Two of these jaws, one each side of a pocket, grip an HSK-F63 holder. From the pocket's centre, x runs outward and y sideways.
- Groove to grip: flanks at 60°, 72.3 mm over 7 mm pins, root 55 mm, in a 63 mm flange. The holder snaps in along −x, up to 0.2 mm off line, and out again.
- Fixed steel pins, 10 mm across, 7.5 mm long: pivot at (−41, 26), stop at (−69, 26).
- Space: 9.5 mm high; side wall at y = 37 up to x = −30, then 41; rear wall at x = −87, corner radius 6.5.
- A spring 9 mm across lies over the centre line at x = −75, 34 mm long shut (65 N), at least 28 mm open.
- Shut, the pair leaves a 15 mm gap for dust behind the holder.
- Load: 200 N along −x, 25 N down.
- No grease. 1,800 a year, half for each side.

Acetal slides dry on steel, and 200 N on the pivot is only about 3 MPa. At 1,800 a year the jaw is milled from plate, which saves a mould. It is alike above and below, so the same piece turned over serves the other side.

It is 9.3 mm thick, for 0.2 mm of play. The rib's crest has a radius of 29 mm and a land of 3.9 mm, so it seats on the groove's flanks and stays 1.5 mm off the root. The nose stands 25.5 mm from the centre line, so a holder must push it out by 3.5 mm, helped by a 23° ramp at the tip.

The pivot hole is 10.1 mm. The stop slot allows 4.5° of swing, or 4.3 mm at the nose, which covers a holder that arrives off line. The spring sits in a notch 9.5 mm wide in the tail. The tail's outer corner has a 6 mm radius, to suit the rounded corner of the space.

The model, in CadQuery:

```python
"""Fork jaw."""

from math import radians, sin, tan
import cadquery as cq

PITCH_R = 306
SLOT_W = 15
EDGE = 0.5
SEAT_DEPTH = 9.5
FORK_ROWS, FORK_SCREW_Y = (237, 265), 26
STOP_X, PIVOT_X = (row - PITCH_R for row in FORK_ROWS)
ARM_PLAY = 0.2  # of the jaw in the height of its space
FORK_T = SEAT_DEPTH - ARM_PLAY
GROOVE_APEX, FLANK = 25.65, 30  # both flanks of the rib seat in the gripper groove of HSK-F63, DIN 69893-6: 72.3 over 7 mm pins
CREST_R, RIB_DEPTH, THROAT = 29, 3.5, 51
JAW_R = CREST_R + RIB_DEPTH  # clears the 63 flange
JAW_X, GRIP = 1.5, 0.5  # centre of the rib: an empty jaw closes this far past the middle
RIB_LAND, RIB_ROOT = (2 * (radius - GROOVE_APEX) * tan(radians(FLANK)) for radius in (CREST_R, JAW_R))
NOSE_X = JAW_X + (CREST_R**2 - (THROAT / 2 + GRIP) ** 2) ** 0.5
HEEL_X = JAW_X - (CREST_R**2 - (SLOT_W / 2 + GRIP) ** 2) ** 0.5
FACET_Y = THROAT / 2 + RIB_DEPTH
TIP_X, TIP_Y, TIP_W, TIP_TAPER = 25, 30, 2, 8
TAIL_X, BACK_Y, TAIL_CORNER = -85, 36, 6
SLEEVE_D = 10
PIVOT_D, STOP_W, ARM_SWING = 10.1, 10.6, 4.5
STOP_TRAVEL = (PIVOT_X - STOP_X) * sin(radians(ARM_SWING))
SPRING_X = -75
SPRING_L = 34
NOTCH_W, NOTCH_RELIEF = 9.5, 4.2  # its seat in each tail, relieved for the cutter


def jaw_outline():
    """Tail, pointed tip and the crest of the rib, with the notch for the spring."""
    heel, nose = (HEEL_X, SLOT_W / 2), (NOSE_X, THROAT / 2)
    return (
        cq.Sketch()
        .segment(heel, (TAIL_X, SLOT_W / 2))
        .segment((TAIL_X, BACK_Y))
        .segment((TIP_X - TIP_TAPER, BACK_Y))
        .segment((TIP_X, TIP_Y + TIP_W))
        .segment((TIP_X, TIP_Y))
        .segment(nose)
        .arc(nose, (JAW_X, CREST_R - GRIP), heel)
        .assemble()
        .vertices("<X and >Y")
        .fillet(TAIL_CORNER)
        .reset()
        .push([(SPRING_X, 0)])
        .rect(NOTCH_W, SPRING_L, mode="s")
        .reset()
        .push([(SPRING_X, SPRING_L / 2 - NOTCH_RELIEF / 2)])
        .slot(NOTCH_W, NOTCH_RELIEF, mode="s")
        .reset()
    )


def stop_slot():
    """Its ends meet the stop pin with the jaw shut and wide open."""
    return (
        cq.Workplane("XY", origin=(STOP_X, FORK_SCREW_Y + STOP_TRAVEL / 2, 0))
        .slot2D(SLEEVE_D + STOP_TRAVEL, STOP_W, 90)
        .extrude(FORK_T)
    )


land, root = RIB_LAND / 2, RIB_ROOT / 2
jaw = cq.Workplane("XY").placeSketch(jaw_outline()).extrude(FORK_T / 2)

# The rib's flank
flank = (
    cq.Workplane("XZ", origin=(JAW_X, -GRIP, 0))
    .polyline([(0, land), (CREST_R, land), (JAW_R, root), (JAW_R, FORK_T), (0, FORK_T)])
    .close()
    .revolve(360, (0, 0, 0), (0, 1, 0))
)

# It runs straight out through the throat, and leaves a facet on the nose
throat = (
    cq.Workplane("YZ")
    .polyline([(0, land), (THROAT / 2, land), (FACET_Y, root), (FACET_Y, FORK_T), (0, FORK_T)])
    .close()
    .extrude(TIP_X)
)
jaw = jaw.cut(flank).cut(throat)

# Pivot and stop
jaw = (
    jaw.copyWorkplane(cq.Workplane("XY", origin=(0, 0, FORK_T / 2)))
    .pushPoints([(PIVOT_X, FORK_SCREW_Y)])
    .cskHole(PIVOT_D, PIVOT_D + 2 * EDGE, 180 - 2 * FLANK)
    .cut(stop_slot())
)

result = jaw.mirror("XY", union=True)
```
